Between a gearhead and the pulley housing that it drives, this piece holds the two in line and encloses their shaft coupling, which is 40 mm across, 50 long and starts 3 mm above the housing's face. On that face, from the shaft's axis, there are M5 threads at ±39.5 and ±14 mm and a centring boss 41.95 mm across and 2 high; the gearhead, 70 mm across, has a spigot 52 mm in diameter and 5 long and four M5 threads on a 62 mm circle. It takes 38 N m of reaction and the weight of a 4.1 kg drive that overhangs by 216 mm, and 40 are needed a year.

Alignment comes first, so one block of 6061 carries both centring bores, cut in one clamping. The 42 mm bore fits the housing's boss and leaves 1 mm round the coupling. The gearhead's 52 mm seat lies at the other end.

The height adds up from the parts inside: 3 mm below the coupling, 50 for it, 1 of air and 5 for the gearhead's spigot make 59.

The gearhead's four screws come up from below, with heads sunk in the base, so they go in first. Gearhead and flange are then set on the housing together and held by four M5 screws beside the neck. A 71 mm round neck keeps clear of their heads. At 42 mm radius each takes about 230 N of the 38 N m.

The base is 90 × 72 mm over its full height of 40. A 100 × 86 collar round its upper 10 mm would do no work: nothing would bear on it or be fixed to it, yet it would take a block of 100 × 86 instead of 90 × 72, a third more aluminium, and the base's sides would have to be milled from below. The 1 mm of wall that stands outside each screw head's recess carries no load.

The part in CadQuery (millimetres):

```python
"""Gear flange."""

import math
import cadquery as cq

CLEARANCE = {3: 3.4, 4: 4.5, 5: 5.5, 6: 6.6, 8: 9}
COUNTERBORE = {4: 7.5, 5: 9, 6: 11}
LEAD_IN = 0.5

GEAR_SPIGOT_D = 52
GEAR_SPIGOT = 5
GEAR_CIRCLE = 62
COUPLING_BORE = 42
FLANGE_L, FLANGE_W, FLANGE_BLOCK, FLANGE_H, FLANGE_SCREW_X, FLANGE_SCREW_Y = 90, 72, 40, 59, 39.5, 14
FLANGE_NECK_D = 71


def make_gear_flange():
    """Houses the coupling between a gearhead and its pulley shaft."""
    bore_r = COUPLING_BORE / 2
    spigot_r = GEAR_SPIGOT_D / 2
    spigot_z = FLANGE_H - GEAR_SPIGOT - LEAD_IN
    bore = (
        cq.Workplane("XZ")
        .polyline(
            [
                (0, 0),
                (bore_r + LEAD_IN, 0),
                (bore_r, LEAD_IN),
                (bore_r, spigot_z),
                (spigot_r, spigot_z),
                (spigot_r, FLANGE_H - LEAD_IN),
                (spigot_r + LEAD_IN, FLANGE_H),
                (0, FLANGE_H),
            ]
        )
        .close()
        .revolve(360, (0, 0), (0, 1))
    )

    screw_pitch = GEAR_CIRCLE * math.sin(math.radians(45))
    return (
        cq.Workplane("XY")
        .box(FLANGE_L, FLANGE_W, FLANGE_BLOCK, centered=(True, True, False))
        .edges("|Z")
        .fillet(3)
        .faces(">Z")
        .workplane(origin=(0, 0, 0))
        .rarray(2 * FLANGE_SCREW_X, 2 * FLANGE_SCREW_Y, 2, 2)
        .cboreHole(CLEARANCE[5], COUNTERBORE[5], 6)
        .faces(">Z")
        .workplane(origin=(0, 0, 0))
        .circle(FLANGE_NECK_D / 2)
        .extrude(FLANGE_H - FLANGE_BLOCK)
        .cut(bore)
        .faces("<Z")
        .workplane(origin=(0, 0, 0))
        .rarray(screw_pitch, screw_pitch, 2, 2)
        .cboreHole(CLEARANCE[5], COUNTERBORE[5], 8)
    )


result = make_gear_flange()
```
